- Function: the outward half of a toy robot's upper arm. One shape has to serve left and right.
- Datum: the shoulder axis, and the arm's seam plane.
- Inner half: 2.1 mm sockets on the seam, 10 and 33 mm below the axis.
- Shoulder shell: two 3.4 mm pegs come down on the seam, 4.5 mm ahead and behind, with shoulders that rest 9.5 mm above the axis. A rib 11.5 mm outward straddles a form about 24.4 mm wide with 5.7 mm corners. The shell's rim ends 7.2 mm below the axis.
- Elbow, 42.5 mm below: the forearm's cheek starts 8.8 mm from the seam, with a 5.2 mm bore. A rubber ring, 5 mm inside and 1.5 mm thick, goes between and must give friction.
- The forearm bends from 0 to 90°. A rib in it, 1.1 mm ahead of the centre line and 8.3 to 10.3 mm below the elbow, waits for a stop. Its fork has a floor 8.24 mm from the elbow axis.
- Children force it by hand.
- 120,000 a year.

To serve both arms, the half is symmetric from front to back. Then one ABS mould with 1.5 mm walls makes both sides, and it needs no slide.

The limb is 16.4 mm wide, with a round end of 8.2 mm radius. That end turns just clear of the fork's floor, and at 90° the limb's flank lies on the floor and stops the bend. At 0° a lug 2.2 mm wide under the elbow meets the forearm's rib.

The limb's face is 7.6 mm from the seam, so the rubber ring has a gap of 1.2 mm and is squeezed by a fifth. It sits on a 5 mm spigot, which turns in the cheek with 0.2 mm of play. The spigot is cored to 2.2 mm, so it doesn't leave a sink mark.

At the top, a cap 24.8 mm wide at the seam narrows with its draft to 24.2 mm under the shell's rib, which leaves room for cement. Half-round sockets at the seam take its pegs, also cemented. A raised ring trims the arm under the shell's rim. It doesn't close the view into the shell, which is about 35 mm wide inside its rim and reaches 30 mm outward: some 5 mm stay open ahead and behind, and 14 mm outward. Two 1.8 mm pegs align the halves.

The model, in build123d:

```python
"""Upper arm outer."""

import math
from bisect import bisect
from functools import cache
from itertools import accumulate
from build123d import *

WALL = 1.5
DRAFT = 1.5  # outer walls, degrees
FINE_DRAFT = 0.6  # ribs, bosses and bores
END_DRAFT = 1.0  # floors and lids
PLAY = 0.2  # on the diameter of moulded pivots
ARM_X = 58
UPPER_ARM = 42.5
PILOT_D = 2.1
BOSS_D = 5.2
PILOT_DEPTH = 22  # longest core pin
PEG_D, PEG_L, PEG_POST, PEG_SOCKET = 1.8, 2.6, 3.2, 4.2
SHOULDER_BOSS_X = 46.4
PAULDRON_PEGS = (-4.5, 4.5)
PAULDRON_PEG_D = 3.4
ARM_TOP = 9.5
ARM_STEPS = [(-14.2, 12.3, 14.2), (-19.4, 10.4, 10.6)]  # lower edge, half depth, height
ARM_R, ARM_H, ARM_PEGS = 8.2, 7.6, [(0, -10), (0, -33)]
ARM_CAP_OUT, ARM_CAP_IN, ARM_CAP_R, ARM_CAP_ROUND = 14.4, 10.6, 12.4, 6
STUB_D, STUB_DRAFT, STUB_END_X, SPINDLE_D, SPINDLE_END_X = 10, 0.5, 35.2, 5.4, 23.5  # stub and spindle are on the inner half only
SPIGOT_D = 5
CHEEK_H = 10.3
STOP_X, STOP_Y = 1.1, -10  # lug under the elbow, which stops the arm when it is straight


def tan(degrees):
    return math.tan(math.radians(degrees))


def between(x0, x1, y0, y1):
    return [(x0, y0), (x1, y0), (x1, y1), (x0, y1)]


def handed(points, side):
    return [(side * p[0], *p[1:]) for p in points]


def symmetric(points):
    return [*points, *handed([p for p in points[::-1] if p[0]], -1)]


def outline(points, radius=0.0, inset=0.0, z=0.0):
    """A polygon with round corners (a third number is a corner's own radius), moved in by inset."""
    corners, wire = [Vector(p[0], p[1], z) for p in points], []
    sense = math.copysign(1, sum(a.cross(b).Z for a, b in zip(corners, corners[1:] + corners[:1])))
    for k, corner in enumerate(corners):
        come, go = (corner - corners[k - 1]).normalized(), (corners[(k + 1) % len(corners)] - corner).normalized()
        turn = math.atan2(come.cross(go).Z, come.dot(go))
        corner += Vector(0, 0, sense).cross(come + go) * (inset / (1 + come.dot(go)))
        r = points[k][2] if len(points[k]) > 2 else radius
        r = r and max(r - inset * sense * math.copysign(1, turn), 0.3)
        reach = r * math.tan(abs(turn) / 2)
        wire.append((corner - come * reach, corner + (go - come).normalized() * (r / math.cos(turn / 2) - r) if r else None, corner + go * reach))
    edges = []
    for (start, crown, end), following in zip(wire, wire[1:] + wire[:1]):
        if crown is not None:
            edges.append(Edge.make_three_point_arc(start, crown, end))
        if (following[0] - end).length > 1e-6:
            edges.append(Edge.make_line(end, following[0]))
    return Wire(edges)


def prism(points, z0, z1, radius=0.0, taper=DRAFT, inset=0.0, edge=0.0):
    """The outline at z0, drawn to z1 and narrowing on the way by taper (negative: widening); edge rounds the far end."""
    way = Vector(0, 0, math.copysign(1, z1 - z0))
    solid = Solid.extrude(Face(outline(points, radius, inset, z0)), way * abs(z1 - z0))
    if taper:
        solid = solid.draft([f for f in solid.faces() if abs(f.normal_at().Z) < 0.5], Plane((0, 0, z0), z_dir=way), taper)
    return solid.fillet(edge, solid.faces().sort_by(Axis((0, 0, 0), way))[-1].edges()) if edge else solid


def lump(points, high, radius=0.0, edge=1.0, inset=0.0):
    """A drafted block on the parting plane with a round top edge; with inset, the room inside it."""
    kept = lambda r: r if r - inset > 0.6 else 0
    return prism([(*p[:2], kept(p[2] if len(p) > 2 else radius)) for p in points], -0.7 - inset / 5, high - inset, 0, DRAFT, inset, kept(edge) and edge - inset)


def post(at, z0, z1, d, flare=FINE_DRAFT):
    """A round pin or bore along Z: d across at z0, and widening toward z1 by flare (negative: narrowing)."""
    base, high = Plane((at[0], at[1], z0), z_dir=(0, 0, z1 - z0)), abs(z1 - z0)
    return Solid.make_cone(d / 2, d / 2 + high * tan(flare), high, base) if flare else Solid.make_cylinder(d / 2, high, base)


def turned(profile, origin=(0, 0, 0), along=(0, 1, 0), seam=(0, 0, -1)):
    """A solid of revolution; the profile is (radius, distance along the axis[, corner radius])."""
    plane = Plane(origin, x_dir=seam, z_dir=Vector(seam).cross(Vector(along)))
    return Solid.revolve(plane * Face(outline(profile)), 360, Axis(origin, along))


def joined(solids):
    first, *rest = solids
    return first.fuse(*rest) if rest else first


def row_at(rows, y):
    """The row at y, on curves that pass through the given rows and never overshoot them."""
    k = min(max(bisect([r[0] for r in rows], y) - 1, 0), len(rows) - 2)
    rate = lambda i, c: (rows[i + 1][c] - rows[i][c]) / (rows[i + 1][0] - rows[i][0])

    def slope(i, c):
        p, q = rate(max(i - 1, 0), c), rate(min(i, len(rows) - 2), c)
        return 2 * p * q / (p + q) if p * q > 0 else 0

    h = rows[k + 1][0] - rows[k][0]
    t = min(max((y - rows[k][0]) / h, 0), 1)
    return [(1 + 2 * t) * (1 - t) ** 2 * rows[k][c] + t * (1 - t) ** 2 * h * slope(k, c) + t * t * (3 - 2 * t) * rows[k + 1][c] + t * t * (t - 1) * h * slope(k + 1, c)
            for c in range(1, len(rows[0]))]


def arch(y, x0, x1, high, fullness, lean, skirt):
    """A section across Y: a superellipse over x0 to x1 that leans in by the draft and reaches skirt under the parting."""
    middle, half, rise = (x0 + x1) / 2, (x1 - x0) / 2 + skirt * tan(DRAFT), high + skirt
    slant = min(rise * tan(DRAFT), 0.6 * half)
    ups = [(abs(math.sin(k * math.pi / 200)) ** (2 / fullness) if 0 < k < 200 else 0, math.cos(k * math.pi / 200)) for k in range(201)]
    fine = [(middle + (half - slant * up) * math.copysign(abs(c) ** (2 / fullness), c), rise * up - skirt) for up, c in ups]
    run = [0, *accumulate(math.dist(a, b) for a, b in zip(fine, fine[1:]))]
    spots = [(bisect(run, s := run[-1] * k / 12) - 1, s) for k in range(1, 12)]
    picked = [fine[0], *([u + (v - u) * (s - run[i]) / (run[i + 1] - run[i]) for u, v in zip(fine[i], fine[i + 1])] for i, s in spots), fine[-1]]
    points = [Vector(x, y + lean * z, z) for x, z in picked]
    ways = [Vector(-slant, way * rise * lean, way * rise).normalized() * (run[-1] / 12) for way in (1, -1)]
    return Wire([Edge.make_spline(points, ways, parameters=list(range(13)), scale=False), Edge.make_line(points[-1], points[0])])


@cache
def hull(rows, inset=0.0, open_start=False):
    """A smooth half body along Y through rows (y, x0, x1, height, fullness), with drafted ends. inset gives the room inside, a negative one a raised skin."""
    first, last, table = rows[0][0], rows[-1][0], []
    start, end = first + (-1 - abs(inset) if open_start and inset else inset), last - inset
    pick, sign = (min if inset > 0 else max), math.copysign(1, inset)
    for k in range(121):
        y = start + (end - start) * k / 120
        near = [(row_at(rows, y + inset * j / 6), sign * abs(inset) * math.sqrt(1 - (j / 6) ** 2)) for j in (range(-6, 7) if inset else [0])]
        x0, x1, high = (way * pick(way * row[c] - less for row, less in near) for c, way in enumerate((-1, 1, 1)))
        if min(x1 - x0, 2 * high) > 2.4:
            table.append((y, x0, x1, high, row_at(rows, y)[3]))
    run = [0, *accumulate(math.hypot(b[0] - a[0], max(abs(v - u) for u, v in zip(a[1:4], b[1:4]))) for a, b in zip(table, table[1:]))]
    count, sections = 2 if len(rows) == 2 else 2 * len(rows), []
    for k in range(count):
        s = run[-1] * k / (count - 1)
        i = min(bisect(run, s) - 1, len(run) - 2)
        row = [u + (v - u) * (s - run[i]) / (run[i + 1] - run[i]) for u, v in zip(table[i], table[i + 1])]
        sections.append(arch(*row, tan(END_DRAFT) * (1 - 2 * (row[0] - start) / (end - start)), 0.7 + inset / 5))
    return Solid.make_loft(sections)


def rib(points, edge, root=40):
    """A rib inside a shell; it thickens from its edge toward the wall."""
    return prism(points, edge, root, taper=-FINE_DRAFT)


def screw_boss(at, end=0.0, d=BOSS_D, pilot=PILOT_D, root=40, deep=PILOT_DEPTH):
    return post(at, end, root, d) - post(at, end - 1, min(root + 1, end + deep), pilot + 0.08, -FINE_DRAFT)


def gussets(at, inner, outer, edge):
    """Four ribs that brace a boss on the wall."""
    return [Pos(*at) * Rot(Z=90 * k) * rib(between(inner, outer, -0.5, 0.5), edge) for k in range(4)]


def peg_posts(places, male):
    return [post(at, 0, 40, PEG_POST) if male else screw_boss(at, 0, PEG_SOCKET, PEG_D + PLAY + 0.05, deep=17) for at in places]


def pegs(places):
    return [turned([(0, -PEG_L), (PEG_D / 2 - 0.3, -PEG_L), (PEG_D / 2, 0.5 - PEG_L), (PEG_D / 2, 0.5), (0, 0.5)], (*at, 0), (0, 0, 1), (1, 0, 0)) for at in places]


def upper_arm_form(outer, inset):
    cap = ARM_CAP_OUT if outer else ARM_CAP_IN
    limb = [(-ARM_R, -12), (-ARM_R, -UPPER_ARM - ARM_R, ARM_R), (ARM_R, -UPPER_ARM - ARM_R, ARM_R), (ARM_R, -12)]
    shoulder_cap = lump(symmetric([(ARM_CAP_R, -4.6 if outer else ARM_STEPS[0][0], 1.2), (ARM_CAP_R, ARM_TOP, ARM_CAP_ROUND)]), cap, 0, 1.1, inset)
    parts = [lump(limb, ARM_H, 0, 2.2, inset), shoulder_cap]
    if outer:  # two round steps
        parts += [hull(((y, -half, half, high, 2.7), (y + 14, -half, half, high, 2.7)), inset) for y, half, high in ARM_STEPS]
    else:
        y, half, _ = ARM_STEPS[1]
        parts.append(lump(between(-half, half, y, y + 12), 9.3, 1.2, 1.1, inset))
        root_d = STUB_D + 2 * (ARM_X - SHOULDER_BOSS_X - 5) * tan(STUB_DRAFT)
        parts.append(post((0, 0), 5 - inset, ARM_X - STUB_END_X - inset, root_d - 2.6 * inset, -STUB_DRAFT))  # shoulder stub
    return parts


def pauldron_sockets(grow=0.0):
    return [turned(between(0, PAULDRON_PEG_D / 2 + 0.02 + grow, ARM_TOP - 2.2, ARM_TOP + 1), (x, 0, 0)) for x in PAULDRON_PEGS]


def spigot_core(grow=0.0):
    return post((0, -UPPER_ARM), ARM_H - 2, CHEEK_H - 1 + grow, 2.2 + 2 * grow, -END_DRAFT)


outer = True

stub_root = [post((0, 0), 0, 12, STUB_D + 0.1) - post((0, 0), -1, 13, STUB_D - 3.6, -0.5), *gussets((0, 0), 4, 14, 0)[:3], rib(between(-0.5, 0.5, -8.4, -4), 0)]
with BuildPart() as shell:
    add(upper_arm_form(outer, 0))
    add(turned([(0, ARM_H - 1), (SPIGOT_D / 2, ARM_H - 1), (SPIGOT_D / 2, CHEEK_H), (SPIGOT_D / 2 - 0.4, CHEEK_H + 0.4), (0, CHEEK_H + 0.4)], (0, -UPPER_ARM, 0), (0, 0, 1), (1, 0, 0)))
    add(lump(between(-STOP_X, STOP_X, STOP_Y - UPPER_ARM, 1 - ARM_R - UPPER_ARM), 5.2, 0.4, 0))
    if outer:
        add(hull(tuple((y, -ARM_CAP_R - 0.3, ARM_CAP_R + 0.3, ARM_CAP_OUT + 1.2, 2.7) for y in (-9.6, -6.6))))  # ring under the shoulder shell
    split(bisect_by=Plane.XY)
    add(joined(upper_arm_form(outer, WALL)).cut(*peg_posts(ARM_PEGS, outer), *([] if outer else stub_root)), mode=Mode.SUBTRACT)
    add([*pauldron_sockets(), spigot_core()], mode=Mode.SUBTRACT)
    if outer:
        add(pegs(ARM_PEGS))
    else:
        add(post((0, 0), ARM_X - STUB_END_X - 1, ARM_X - SPINDLE_END_X, SPINDLE_D, -0.5))  # the inner half's spindle
        add(post((0, 0), ARM_X - SPINDLE_END_X + 1, ARM_X - STUB_END_X + 0.5, PILOT_D + 0.08, -FINE_DRAFT), mode=Mode.SUBTRACT)

result = shell.part
```
